- The front hoop of a potato digger's shaken basket. Soil and tubers enter through it, and it carries the front ends of all the basket's rods.
- Datum: the line through two M14 pivot bolts. The pivots clamp against its outer sides, 280 mm each side of the middle.
- Eleven 10 mm floor rods and the side rods are welded inside it. The highest guard rod's centre is 156 mm above the datum.
- A share 462 mm wide reaches in above the floor rods, down to about 28 mm below the datum.
- Tubers should gather towards the middle.
- Load: 2 kN fore and aft at 9 Hz, shared by the pivots.
- Wet, abrasive soil. 1,000 a year.

A flat bar bent to a U gives an open mouth with no joint in it. I use S355, 45 x 8 mm, with the 45 mm width along the shaking. Each side carries 1 kN about 80 mm from pivot to floor, so 80 N·m on 2,700 mm³ gives about 30 MPa.

The sides rise to 168 mm, just above the top guard rod. The floor slopes down at 9 degrees from each side into a 1,000 mm radius, which draws the crop inwards. In the middle its upper face lies about 73 mm below the pivots, so the rods pass well under the share.

The corners have an inside radius of 28 mm, 3.5 times the thickness, which the bar takes without cracking. The 14.5 mm pivot holes are drilled in a jig after bending, so that they line up.

The part in CadQuery (millimetres):

```python
"""Front strap."""

from math import cos, radians, tan
import cadquery as cq

BOLT_HOLE = 14.5
BUSH_LENGTH = 30
SLEEVE_LENGTH = 38
BOSS_LENGTH = 22
PROUD = (SLEEVE_LENGTH - BUSH_LENGTH) / 2
OUTER_Y = 306  # inner face of the plates that hold the pivots' bushes, from the middle
CLAMP_Y = OUTER_Y - BOSS_LENGTH - PROUD  # outer side of the strap, where the pivots clamp
STRAP_WIDTH, STRAP_THICK, STRAP_CORNER, DISH, DISH_R, DISH_Z = 45, 8, 28, 9, 1000, -94
FRONT_TOP = 168


def basket(inset, top):
    """The dished section of the sieve, at a distance inside the straps' outer face."""
    half, low = CLAMP_Y - inset, DISH_Z + inset / cos(radians(DISH))
    corner, r = low + half * tan(radians(DISH)), STRAP_CORNER + STRAP_THICK - inset
    return (
        cq.Workplane("XY")
        .polyline([(-half, top), (-half, corner), (0, low), (half, corner), (half, top)])
        .close()
        .extrude(STRAP_WIDTH / 2, both=True)
        .edges("|Z").edges(">>Y[1]").fillet(r)
        .edges("|Z").edges("<Y").fillet(DISH_R - inset)
    )


top = FRONT_TOP

bolt_holes = cq.Workplane("YZ").circle(BOLT_HOLE / 2).extrude(1.5 * CLAMP_Y, both=True)

result = basket(0, top).cut(basket(STRAP_THICK, top)).cut(bolt_holes)
```
